- One of two supports, 130 mm apart, on which slim steel tools lie crosswise in a wooden case. At least three tools, 180 to 300 long, with shanks of 7 to 12.
- Datum: the floor and the inner face of the front wall. The rack stands on the floor and runs back from the wall, no further than 120.
- The wall has a housing 18.2 wide and 4 deep. It is straight-sided to 28 above the floor, then closes with 6 mm corner radii at 34.
- When the lid shuts, a sponge pad 18 wide and 20 thick comes down until its free face is 36 above the floor. It covers from 5 to 100 behind the wall and presses the tools down, with about 50 N on each rack (estimated).
- The case is carried with the front wall uppermost, so the tools' weight acts along the rack.
- 6,000 a year.

Tools must be pressed into something that stops them sliding along the rack when the case hangs. So the top edge has four round notches, 4 mm deep, cut with a 16 mm diameter. Any shank up to 12 mm reaches the bottom. At 23 mm pitch, 9 mm of wood stands between them.

The rack is 36 mm high, level with the pad's free face. A 7 mm shank then stands 3 mm proud and a 12 mm shank 8 mm, which squeezes the pad by 15 to 40%.

I use oak 18 mm thick, sawn from strip, with the notches and shoulder routed across it. The 105 mm foot gives 1,890 mm² of glue on the floor. A tongue 28 mm high and 3.8 mm long enters the wall. Above it, an 8 mm shoulder butts on the wall and covers the housing's rounded end.

The model, in CadQuery:

```python
"""Tool rack. Its tongue, toward -x, goes into the front wall. The origin lies on the floor, 52.5 behind the wall's inner face."""

import cadquery as cq

fit = 0.2  # play in the wall's housing
rack_t = 18
rack_h = 36
rack_l = 105
housing_depth = 4
shoulder = 8
notches, notch_pitch, notch_d, notch_depth = 4, 23, 16, 4

tongue = (
    cq.Workplane("XZ", origin=(-rack_l / 2, 0, 0))
    .moveTo(0, 0)
    .lineTo(0, rack_h - shoulder)
    .lineTo(-(housing_depth - fit), rack_h - shoulder)
    .lineTo(-(housing_depth - fit), 0)
    .close()
    .extrude(rack_t / 2, both=True)
)

notch_cutters = (
    cq.Workplane("XZ", origin=(0, 0, rack_h - notch_depth + notch_d / 2))
    .rarray(notch_pitch, 1, notches, 1)
    .circle(notch_d / 2)
    .extrude(rack_t, both=True)
)

rack = (
    cq.Workplane("XY")
    .box(rack_l, rack_t, rack_h, centered=(True, True, False))
    .union(tongue)
    .cut(notch_cutters)
)

result = rack
```
